Between each nut housing and the casting it drives there is a gap, nominally 1.5 mm, that differs from machine to machine. If it is closed by force, the ball screw bends. Please design the packing that fills it: three per machine, 450 a year.

The fitter measures the gap before the casting goes on. Saddle and slide meet the packing level with the tops of their guide carriages, the table 5 mm above them. The packing must then stay in place on the housing while the casting is lowered, sometimes with the faces upright.

From the middle of the joint, which is 60 mm long along the ball screw: M6 screws pass at 17 mm either way along the ball screw and 22 mm either way across. Two 4 mm pins stand 6 mm proud, 22 mm either way across. The housing's top is 60 to 62 mm wide. Under the table it is 86 mm long, and the joint takes the 60 mm farthest from the motor. Thrust of up to 2,700 N passes through the joint by friction.

Thickness is the only size that changes, so everything else is cut once and kept in stock. The blank is laser-cut from 2 mm C45 sheet, and the model shows it before grinding. At the nominal gap that leaves 0.5 mm to grind off; a blank of 1.5 mm would leave nothing, and could not fill a wider gap. The fitter's measured gap is then ground in, on both faces, which also keeps them parallel.

It is one plate, 60 x 62 mm, covering the whole joint. Four loose washers would be easier to make, but they could be mixed up and would leave the housing standing on four spots.

The screw holes are 6.6 mm. The pin holes are 4.2 mm, so the plate slips on by hand and still hangs on its pins when the joint is upright. With 1.5 mm of plate on them, the pins keep 4.5 mm to lead the casting on.

The model, in OpenSCAD:

```openscad
// Housing shim, as cut from the sheet. It is ground to the gap under a straightedge across the carriages (for the table, on 5 mm gauge blocks), and hangs on the housing's pins while the casting goes on.

$fn = 96;

CLEARANCE_6 = 6.6;
HOUSING_PIN_D = 4;
HOUSING_L = 60;
HOUSING_W = 62;
HOUSING_HOLES = [34, 44];
HOUSING_ROUND = 2;
PIN_PLAY_IN_SHIM = 0.2;
SHIM_BLANK_T = 2;  // ground to the gap, nominally 1.5, so that the nut runs in line with the supports
SIDES = [-1, 1];

module shim_outline() {
    offset(r = HOUSING_ROUND)
        offset(delta = -HOUSING_ROUND)
            square([HOUSING_L, HOUSING_W], center = true);
}

module shim_holes() {
    for (x = SIDES, y = SIDES)
        translate([x * HOUSING_HOLES[0] / 2, y * HOUSING_HOLES[1] / 2])
            circle(d = CLEARANCE_6);
    for (s = SIDES)
        translate([0, s * HOUSING_HOLES[1] / 2])
            circle(d = HOUSING_PIN_D + PIN_PLAY_IN_SHIM);
}

linear_extrude(height = SHIM_BLANK_T)
    difference() {
        shim_outline();
        shim_holes();
    }
```
